In a servo's gearbox this compound gear turns freely on a 1.67 mm spindle, at up to 1,080 rpm and about 27 mN m at stall. Heights run from its underside. A 10-tooth, module 0.2 pinion, shifted +0.4, drives it 5.7 mm away; 47 teeth are wanted there, in a face of 0.8 mm. From z = 1.2 to 2.4 it drives a 44-tooth, module 0.2 wheel, shifted -0.4, also at 5.7 mm. The spindle enters from above and has a 0.2 mm radius at its root, at z = 2.8, where the output gear can push down. A crescent seat, 5 mm across outside, carries that push from below at z = 0.15. All is greased. The shop hobs nothing under module 0.3 and needs 100,000 a year.

The lower wheel and upper pinion are metal injection moulded as one in 420 stainless steel, then hardened. That avoids the missing hob and a press joint, for which there is little metal: the pinion must pass a 1.7 mm bore.

The 5.7 mm centres against 44 teeth fix the pinion at 13 teeth. With +0.4 shift its root is 2.26 mm, which leaves 0.28 mm round the bore. Each tooth carries about 27 / 1.3 = 21 N, too much for plastic at this size. The wheel is shifted -0.4.

The gear also works as a thrust washer. A recess 5.2 mm across and 0.2 mm deep drops over the crescent seat, with 0.05 mm of float, and the top at z = 2.75 leaves another 0.05 mm under the output gear. A cone at the upper mouth clears the spindle's root radius. It opens to 2.1 mm, so under the tooth gaps only (2.26 - 2.1) / 2 = 0.08 mm is left at the very top; that edge is weak, but the cone ends at z = 2.45, above the wheel that the pinion drives. The bore is drilled and reamed, for 0.03 mm of play, and the pinion's upper tips are chamfered for assembly.

The part in CadQuery (millimetres):

```python
"""Second gear."""

import math
import cadquery as cq

END_FLOAT = 0.05  # running clearance under each gear
CHAMFER, LEAD_IN = 0.1, 0.3
WALL = 0.9
STAGES = [(0.2, 9, 46, 0.7), (0.2, 10, 47, 0.8), (0.2, 13, 44, 1.2), (0.3, 9, 29, 2.6)]
SHIFT = 0.4  # plus on pinions, minus on wheels
PRESSURE_ANGLE, BACKLASH = 20, 0.04  # the backlash comes off the wheels' teeth
WHEEL_GAP = 0.4  # between wheels that overlap; all end floats together use 0.25 of it
SPINDLE_BORE = 1.7  # of the second gear and of the spindle bush
DECK_Z = 14.6
THRUST_PAD_H = 0.1
DECK_TOP_Z = DECK_Z + WALL
CRESCENT_D = 5
RECESS_H = 0.2
WHEEL_Z = [DECK_TOP_Z + THRUST_PAD_H + END_FLOAT + sum(face + WHEEL_GAP for *_, face in STAGES[:k]) for k in range(4)]
PINION_TOP_Z = [WHEEL_Z[2] - END_FLOAT, WHEEL_Z[3] - END_FLOAT]
SPINDLE_ROOT_R = 0.2


def polar(radius, degrees):
    return radius * math.cos(math.radians(degrees)), radius * math.sin(math.radians(degrees))


def tip_diameter(module, teeth, shift):
    return module * (teeth + 2 + 2 * shift)


def gear_outline(module, teeth, shift, z=0):
    """Involute spur teeth, the first centred on +x."""
    angle = math.radians(PRESSURE_ANGLE)
    pitch_r, tip_r = module * teeth / 2, tip_diameter(module, teeth, shift) / 2
    base_r, root_r = pitch_r * math.cos(angle), tip_r - 2.25 * module
    thickness = module * (math.pi / 2 + 2 * shift * math.tan(angle)) - (BACKLASH if shift < 0 else 0)

    def half_tooth(radius):
        slope = math.acos(min(base_r / radius, 1))
        return math.degrees(thickness / (2 * pitch_r) + math.tan(angle) - angle - math.tan(slope) + slope)

    start_r = max(base_r, root_r)
    middle_r = (2 * start_r + tip_r) / 3
    pitch = 360 / teeth
    outline = cq.Workplane("XY", origin=(0, 0, z)).moveTo(*polar(root_r, -half_tooth(root_r)))
    for k in range(teeth):
        at = k * pitch
        if root_r < base_r:
            outline = outline.lineTo(*polar(base_r, at - half_tooth(base_r)))
        outline = (
            outline.threePointArc(polar(middle_r, at - half_tooth(middle_r)), polar(tip_r, at - half_tooth(tip_r)))
            .threePointArc(polar(tip_r, at), polar(tip_r, at + half_tooth(tip_r)))
            .threePointArc(polar(middle_r, at + half_tooth(middle_r)), polar(start_r, at + half_tooth(start_r)))
        )
        if root_r < base_r:
            outline = outline.lineTo(*polar(root_r, at + half_tooth(root_r)))
        outline = outline.threePointArc(
            polar(root_r, at + pitch / 2), polar(root_r, at + pitch - half_tooth(root_r))
        )
    return outline.close()


def break_tips(tip_r, z, size):
    """Chamfers the upper ends of a ring of teeth, so that they slide into mesh."""
    return (
        cq.Workplane("XZ")
        .polyline([(tip_r - size, z), (tip_r + CHAMFER, z - size - CHAMFER), (tip_r + CHAMFER, z)])
        .close()
        .revolve(360, (0, 0), (0, 1))
    )


k = 1

(wheel_module, _, wheel_teeth, face), (pinion_module, pinion_teeth, _, _) = STAGES[k], STAGES[k + 1]
top, bore_r = PINION_TOP_Z[k] - WHEEL_Z[k], SPINDLE_BORE / 2
wheel = gear_outline(wheel_module, wheel_teeth, -SHIFT).extrude(face)
pinion = gear_outline(pinion_module, pinion_teeth, SHIFT, face).extrude(top - face)
tips = break_tips(tip_diameter(pinion_module, pinion_teeth, SHIFT) / 2, top, 2 * CHAMFER)

# the shaft enters the second gear from above
recess = cq.Workplane("XY").circle(CRESCENT_D / 2 + CHAMFER).extrude(RECESS_H)
mouth = cq.Workplane(
    obj=cq.Solid.makeCone(bore_r, bore_r + SPINDLE_ROOT_R, LEAD_IN, pnt=cq.Vector(0, 0, top - LEAD_IN))
)
bore = cq.Workplane("XY").circle(bore_r).extrude(top)

result = wheel.union(pinion).cut(tips).cut(recess).cut(mouth).cut(bore)
```
